A grooved roll that feeds welding wire sits on a keyed shaft. Operators take it off by hand to turn it over for another wire size, and this screw keeps it on.

- Shaft: M4 thread, 9.5 mm deep, its mouth 0.5 mm below the roll's face.
- Roll: bore 10, with a keyway that reaches 6.4 mm from the axis. Six holes of 3.5 lie on a 19 mm circle and should stay open.
- The key takes the drive's torque; the screw only holds the roll along the shaft.
- Turned by finger and thumb, no tool.
- 800 a year.

With no torque to carry, the screw is sized by fingers and by what its head must cover. The head is 15 mm across: at 7.5 mm from the axis it reaches past bore and keyway, so it bears on the roll all round, and it ends just inside the ring of holes, which starts at 7.75. It is 8 mm high, enough for finger and thumb. Oily fingers slip on a smooth head, so it has a straight knurl of 0.8 mm pitch, rolled on a blank of 14.6 mm: the head comes out at 15 and still clears the holes. The knurl is 0.35 mm deep, so even at the bottom of its grooves the head reaches past the keyway.

The M4 shank is 8 mm long. If its thread ran right up to the head, the last turn or two couldn't be cut to full depth, and only 0.5 mm of them would stand free of the shaft, so they would jam before the head reaches the roll and leave it loose. So the shank has a groove under the head, 1.5 mm wide and 2.9 mm across. That leaves 6.5 mm of thread engaged, 1.6 times its size, and the tip stays clear of the hole's bottom.

Head and shank are one piece, turned from free-cutting bar. Strength hardly matters here, and that steel is quick to machine.

The model, in CadQuery:

```python
"""Roll screw."""

import cadquery as cq

GROOVE_W, GROOVE_D = 1.5, 2.9  # under the head, where the thread runs out
KNURL_COUNT, KNURL_DEEP = 59, 0.35  # a pitch of 0.8 round the finished head; rolled on a blank of 14.6


def thumb_screw(d, length, head, high):
    knurl = cq.Workplane("XY").polarArray(head / 2, 3, 360, KNURL_COUNT).polygon(4, 2 * KNURL_DEEP).extrude(high)
    return (
        cq.Workplane("XZ")
        .polyline([(0, -length), (d / 2 - 0.4, -length), (d / 2, 0.4 - length), (d / 2, -GROOVE_W), (GROOVE_D / 2, -GROOVE_W), (GROOVE_D / 2, 0), (head / 2, 0), (head / 2, high - 0.8), (head / 2 - 0.8, high), (0, high)])
        .close()
        .revolve(360, (0, 0, 0), (0, 1, 0))
        .cut(knurl)
    )


result = thumb_screw(4, 8, 15, 8)
```
